- Slides along two rods and presses a syringe's thumb disc with 88 N; 245 N at a stall.
- Datum: back face, on the deck, under the drive screw; x forward along the push, y toward the rear rod, z up.
- Rods, 6.33, at y ±22, z 9.5; screw, 6.25, at y 0, z 9.5.
- Bought bushes, all 9.525 outside: one 28.6 long on the rear rod, which may project 9.6 behind the back face; two of 3.2 on the other rod and two on the screw.
- A latch plug, 11.95 across, crosses on the screw's level at x 9.5. It enters from the front-rod side and slides 2. Its spring seats at y 16.
- Syringe axes lie 12.7 to 29.1 above the screw.
- Every millimetre of length along x costs stroke.
- Open to splashes. Build rate: 1,000 a year.

Length costs stroke, so the body is only 19 mm thick. The latch's 12 mm bore through it leaves 3.5 mm on each side, just enough for the 3.2 mm bushes.

Such a short body would tilt on the rear rod. With the 28.6 mm bush pressed in flush at the front, 88 N acting at the top edge loads each bush end with 88 × 28.5 / 28.6 = 88 N. The screw pushes at the rods' level, so this adds drag rather than locking the bush: at a friction of 0.15, 2 × 0.15 × 88 = 26 N. A hand that pushes at the middle of the top edge, √(28.5² + 22²) = 36 mm from the rear rod, would lock it only above a friction of 28.6 / (2 × 36) = 0.4.

The block is aluminium 6061, milled and anodised, 57 mm wide, and runs 1.5 mm over the deck. Its top is at z 38, or 28.5 mm over the screw. That is just under the highest syringe axis, so the largest disc is pushed on its lower half. The three bush bores are cut in one set-up. The latch bore stops at y 16, which leaves 1.2 mm before the rear rod's bore.

The model, in CadQuery:

```python
"""Pusher."""

import cadquery as cq

AXIS_H = 9.5
BLOCK_D, BLOCK_R = 57, 6
LEAD_IN = 0.4
PUSHER_L = 19
PUSHER_H = 38
PUSHER_GAP = 1.5
ROD_Y = 22
SLIDE_D = 9.525
NUT_BORE = 12
NUT_REAMED, NUT_ROOM_D, NUT_ROOM = 41, 11.8, 44.5

SIDES = (-ROD_Y, ROD_Y)

pusher = (
    cq.Workplane("XY", origin=(0, 0, PUSHER_GAP))
    .box(PUSHER_L, BLOCK_D, PUSHER_H - PUSHER_GAP, centered=(False, True, False))
    # bushes of screw and rods
    .faces(">X")
    .workplane(origin=(0, 0, AXIS_H))
    .pushPoints([(y, 0) for y in (0, *SIDES)])
    .hole(SLIDE_D)
    .faces("<X or >X")
    .edges("%CIRCLE")
    .chamfer(LEAD_IN)
    .edges("|X and >Z")
    .fillet(BLOCK_R)
    # latch plug and its spring
    .faces("<Y")
    .workplane(origin=(PUSHER_L / 2, 0, AXIS_H))
    .cskHole(NUT_BORE, NUT_BORE + 2 * LEAD_IN, 90, depth=NUT_REAMED)
    .faces("<Y")
    .workplane(origin=(PUSHER_L / 2, 0, AXIS_H))
    .hole(NUT_ROOM_D, NUT_ROOM)
)

result = pusher
```
